A gas spring takes weight off a robot's shoulder, pushing with 18 kN, and each of its two eyes swings on one of these. The eye is 60 mm wide. In its middle is a needle bearing 30 mm wide for a 35 mm shaft, without an inner ring, with a lip seal on either side. At one end of the spring the eye sits in a fork with a 68 mm gap, between bores 61 and 15.5 mm deep. At the other it sits in a 63.2 mm gap between two blocks with blind bores of 40.65 mm. All bores are 35.02 mm, and both places leave 144.5 mm from stop to stop. It must slide in by hand and come out again years later from one side. Two per robot make 800 a year.

With no inner ring in the bearing, the needles roll directly on the pin, so its surface must be as hard and round as a bearing race. I turn it from 16MnCr5, case-harden it and grind it to 34.99 mm. That also lets it slide into the 35.02 mm bores.

Strength is no problem. Across the wider gap, 9 kN × (34 − 7.5) mm = 239 N·m gives 57 MPa in a solid 35 mm section, and the tough core takes shocks.

One plain cylinder 144 mm long fits both places with 0.5 mm of end play, so there is only one pin to stock. An M10 thread, 16 mm deep in one end, takes a puller. The case is kept away from that thread, because hardened threads crack. The seals need a better lead-in than a 0.5 mm chamfer. That would leave an end of 34 mm, where DIN 3760 asks for 32 mm on a 35 mm shaft, so the edge could cut a lip or fold it over. The end without the thread, which goes in first, therefore has a smooth 30° ramp from 32 mm up to the full diameter, 2.6 mm long, with its edges polished round. That still leaves 12 mm of full diameter in the shallowest bore.

CAD program (OpenSCAD, mm):

```openscad
// Balancer pin.

$fn = 96;
eps = 0.01;

PITCH = 1.5;      // M10, coarse
SEAL_RAMP = 32;   // DIN 3760: the diameter from which a track rises to its seal
BALANCER_PIN = [35, 144];
PIN_UNDER = 0.01;

CHAMFER = 0.5;
RAMP_ANGLE = 30;

THREAD = 10;
THREAD_DEPTH = 16;


// A tapped hole that goes down from the origin, with the pilot drill's hole below the thread
module tapped(d, depth) {
    core = d - PITCH;
    deep = depth + 3 * PITCH;
    rotate_extrude()
        polygon([
            [0, eps], [d / 2, eps], [d / 2, -depth],
            [core / 2, -depth], [core / 2, -deep], [0, -deep - 0.3 * core]
        ]);
}


// The end without the thread goes in first: its ramp leads the seals on, and is polished, with its edges rounded
module eye_pin() {
    r = (BALANCER_PIN[0] - PIN_UNDER) / 2;
    end = BALANCER_PIN[1] / 2;
    high = r - SEAL_RAMP / 2;
    long = high / tan(RAMP_ANGLE);
    rotate_extrude()
        polygon([
            [0, -end], [r - high, -end], [r, -end + long],
            [r, end - CHAMFER], [r - CHAMFER, end], [0, end]
        ]);
}


difference() {
    eye_pin();
    // puller thread
    translate([0, 0, BALANCER_PIN[1] / 2])
        tapped(THREAD, THREAD_DEPTH);
}
```
